This bracket holds the right end of a mower's fuel tank (about 7.5 kg full) and also a guide shoe on which the cutting deck slides up and down. Measured from the shoe's M10 bolt, on the outboard plane where the shoe's washers seat, the frame's cross tube has its top 124 mm below and lies 111 to 151 mm behind; the tank's two M6 bolts stand 42 mm ahead and 34 mm behind, 20 mm inboard, on rubber pads of 20 mm diameter whose undersides are 101 mm above; a cross plate to the opposite bracket meets the inboard side along a line from 136 behind and 118 below to 1 behind and 25 below. The deck rises in front of the web and under the tank: at the top of its travel its rear edge is 21 mm ahead of the bolt and its roof 53 mm above it, and the bracket must clear both. On a 45 degree bank the deck pushes on the shoe with 600 N, sideways or fore and aft, and 200 brackets are made a year.

An upright web carries the shoe and a flange at its top carries the tank, so one laser-cut blank with one fold does both jobs. It is 4.76 mm S235, welded to the cross tube.

Fore and aft the web is stiff: 600 N × 124 mm is 74 N·m, and on the 37 mm of foot that stands on the tube this gives about 68 N/mm². Sideways the same moment would bend the plate flat, at over 500 N/mm². That load has to go into the cross plate, so the web is kept broad behind the shoe to meet it along its whole length.

The flange is 33 mm wide. The bend takes the first 9.5 mm, and the pad begins 10 mm in, so it lies wholly on the flat. The flange is 124 mm long and reaches forward past the leg to the front tank bolt. The bolt holes are 6.6 mm and the shoe's hole is 11 mm.

The model, in FreeCAD:

```python
"""Right tank bracket. x points to the mower's rear, y up and z inboard from the outboard face; the shoe's bolt is at (249, 280, 0)."""

import FreeCAD as App
import Part
from FreeCAD import Vector
from math import sin, tan

T_PLATE = 4.76
CROSS_TUBE = (40, 40, 3, 4)
KEEL_Z, KEEL_Y = 116, (-412, 400)  # underside and ends of the lower frame
GUIDE_AT = (249, 280)
TANK_AT = (0, 254, 390)
TANK_BOLTS = 178
TANK_BOLT_Y = (207, 283)
PAD = 8
BRACKET_X, BRACKET_FLANGE, BRACKET_Y, BRACKET_WAIST, BRACKET_TOP = 198, 33, (183, 307), (233, 345), TANK_AT[2] - 1 - PAD


def rounded(points):
    """A polygon with round corners; each point comes with its own radius."""
    corners = []
    for i, (p, r) in enumerate(points):
        if not r:
            corners.append((p, None, p))
            continue
        a = (points[i - 1][0] - p).normalize()
        b = (points[(i + 1) % len(points)][0] - p).normalize()
        half = a.getAngle(b) / 2
        reach = r / tan(half)
        middle = p + (a + b).normalize() * (r / sin(half) - r)
        corners.append((p + a * reach, middle, p + b * reach))
    edges = []
    for i, (start, middle, end) in enumerate(corners):
        edges.append(Part.LineSegment(corners[i - 1][2], start).toShape())
        if middle is not None:
            edges.append(Part.Arc(start, middle, end).toShape())
    return Part.Face(Part.Wire(edges))


def make_right_tank_bracket():
    foot, knee = KEEL_Z + CROSS_TUBE[1], BRACKET_TOP - 2 * T_PLATE
    web = [(KEEL_Y[1] - 3, foot, 0), (KEEL_Y[1] - 3, foot + 50, 20), (BRACKET_Y[1], knee - 45, 20), (BRACKET_Y[1], knee, 0),
           (BRACKET_Y[0], knee, 0), (BRACKET_Y[0], BRACKET_WAIST[1], 8), (*BRACKET_WAIST, 8), (BRACKET_WAIST[0], foot, 20)]
    bracket = rounded([(Vector(x, y, 0), r) for x, y, r in web]).extrude(Vector(0, 0, T_PLATE))

    # y, z and radius of the folded flange's section
    section = [(knee - 10, 0, 0), (BRACKET_TOP, 0, 2 * T_PLATE), (BRACKET_TOP, BRACKET_FLANGE, 0),
               (BRACKET_TOP - T_PLATE, BRACKET_FLANGE, 0), (BRACKET_TOP - T_PLATE, T_PLATE, T_PLATE), (knee - 10, T_PLATE, 0)]
    flange = rounded([(Vector(BRACKET_Y[0], y, z), r) for y, z, r in section])
    flange = flange.extrude(Vector(BRACKET_Y[1] - BRACKET_Y[0], 0, 0))
    bracket = bracket.fuse(flange).removeSplitter()

    holes = [Part.makeCylinder(5.5, 3 * T_PLATE, Vector(*GUIDE_AT, -T_PLATE))]
    for y in TANK_BOLT_Y:
        base = Vector(y, BRACKET_TOP - 1.5 * T_PLATE, BRACKET_X - TANK_BOLTS)
        holes.append(Part.makeCylinder(3.3, 3 * T_PLATE, base, Vector(0, 1, 0)))
    return bracket.cut(holes)


result = make_right_tank_bracket()
Part.show(result)
```
